- Last sliding plate of a telescopic arm that pulls totes from a rack; one on each side.
- Datum: the plate's front end, on the rail's centreline. Sizes are back, then up (+) or down (−).
- Outer face: 670 mm rail, flush in front, 17 M3 screws 40 mm apart from 15 mm back.
- Finger bearing: M5 at 15 mm, −25 and −55. Its servo: M3 at 72 mm, −28 and −52.
- Belt clamp: M4 at 576 and 624 mm, +24.
- Pusher bar: M4 at 648 mm, ±22. End stop: M4 at 667 mm, +12.
- Cords pass through at 661 mm, −52, in a grommet for a 14 mm hole; clips (M4) at 290 and 490 mm, −41.
- Room: 675 mm back, 72 mm down.
- The finger pulls 174 N, up to 85 mm inboard of the plate.
- Low mass; the arm overhangs.
- 400 a year.

Everything bolts to one flat plate, so it is laser-cut from 5 mm 6061-T6, then drilled and tapped. It weighs 674 x 136 x 5 mm³ x 2.7 g/cm³ = 1.2 kg; in steel it would be 3.6 kg, hanging at the end of the arm.

The plate reaches 68 mm above and below the rail, which takes in every fixing and leaves 4 mm underneath. The finger's offset pull bends it with 174 N x 85 mm = 15 N m. Through the holes at the finger bearing that is 14,800 / 508 mm³ = 29 MPa, without counting the steel rail.

Rail, stop, servo and clips screw into threads in the plate, so no nuts stand out toward the tote. The other fixings have clearance holes. Every hole goes right through, so the same plate serves left and right.

CAD program (OpenSCAD, mm):

```openscad
// Inner stage. The datum, its front end on the rail's centreline, is x = 10, z = 1160; back is -x and up is +z.

$fn = 96;

SIDES = [-1, 1];  // both ways from a middle
CLEAR_4 = 4.5;  // ISO 273 medium
CLEAR_5 = 5.5;
ARM_Z = 1160;
ARM_HALF = 68;
ARM_TIP = 10;
STAGE_T = 5;
STAGE_R = 4;
STROKE = 510;
TIE_SCREW_GAP = 44;
STAGES_X = [-694, -679, -664];  // rear ends
TIES_X = [-685, -670, -638];  // the last tie is the pusher, and the fingers' cord runs behind it
RAIL_L = 670;
RAIL_PITCH = 40;
RAIL_HOLES = 17;
RAIL_X = ARM_TIP - RAIL_L / 2;
RAIL_SCREWS = [for (k = [0 : RAIL_HOLES - 1]) [RAIL_X + (k - (RAIL_HOLES - 1) / 2) * RAIL_PITCH, ARM_Z]];
BLOCK_L = 42;
BLOCKS_X = [-122, -12];
STOP_D = 8;
STAGE_STOP = [BLOCKS_X[0] - BLOCK_L / 2 - STROKE - STOP_D / 2, ARM_Z + 12];
ARM_BELT = 5;
ARM_TEETH = 20;
ARM_R = ARM_TEETH * ARM_BELT / 2 / PI;
LOOPS_Z = [1055, ARM_Z - 50, ARM_Z + 50];
LOOP_RUNS = [1, 1, -1];  // which run draws the next stage: upper or lower
CLAMP_SCREW = [24, 10];
CLAMPS_X = [-590, -588, -590];
FINGER_Z = 1120;
FINGER_BLOCK = [30, 15, 45];
FINGER_COLLAR = [14, 7];
FINGER_BLOCK_SCREWS = [for (way = SIDES) [ARM_TIP - 15, FINGER_Z + way * 15]];
FINGER_WAY = [STAGES_X[2] + 13, FINGER_Z - 12];
GROMMET = 14;
STAGE_CLIPS_X = [-480, -280];
SERVO_X = ARM_TIP - FINGER_BLOCK[0] - FINGER_COLLAR[1] - 1;
SERVO_SCREWS = [for (way = SIDES) [SERVO_X - 34, FINGER_Z + way * 12]];

// How far a P-clip's screw stands from its cable.
function clip_screw(d) = d / 2 + 7;

// The two screws of a clamp on a loop's upper (1) or lower (-1) run.
function clamp_screws(x, loop, run) =
    [for (way = SIDES) [x + way * CLAMP_SCREW[0], LOOPS_Z[loop] + run * (ARM_R + CLAMP_SCREW[1])]];

function tie_screws(stage) =
    [for (way = SIDES) [TIES_X[stage], ARM_Z + way * TIE_SCREW_GAP / 2]];

module holes(spots, d) {
    for (spot = spots)
        translate(spot) circle(d = d);
}

// The stage's outline, with x and z as its coordinates.
module outline(stage) {
    offset(r = STAGE_R) offset(delta = -STAGE_R)
        translate([STAGES_X[stage], ARM_Z - ARM_HALF])
            square([ARM_TIP - STAGES_X[stage], 2 * ARM_HALF]);
}

// What the stages share: rail, tie, stop and the clamp of the belt that draws them.
module stage_profile(stage) {
    difference() {
        outline(stage);
        holes(RAIL_SCREWS, 3);
        holes([STAGE_STOP], 4);
        holes(tie_screws(stage), CLEAR_4);
        holes(clamp_screws(CLAMPS_X[stage], stage, LOOP_RUNS[stage]), CLEAR_4);
    }
}

rotate([90, 0, 0])
    linear_extrude(STAGE_T, center = true)
        difference() {
            stage_profile(2);
            holes(FINGER_BLOCK_SCREWS, CLEAR_5);
            holes(SERVO_SCREWS, 3);
            holes([FINGER_WAY], GROMMET);
            holes([for (x = STAGE_CLIPS_X) [x, FINGER_WAY[1] + clip_screw(8)]], 4);
        }
```
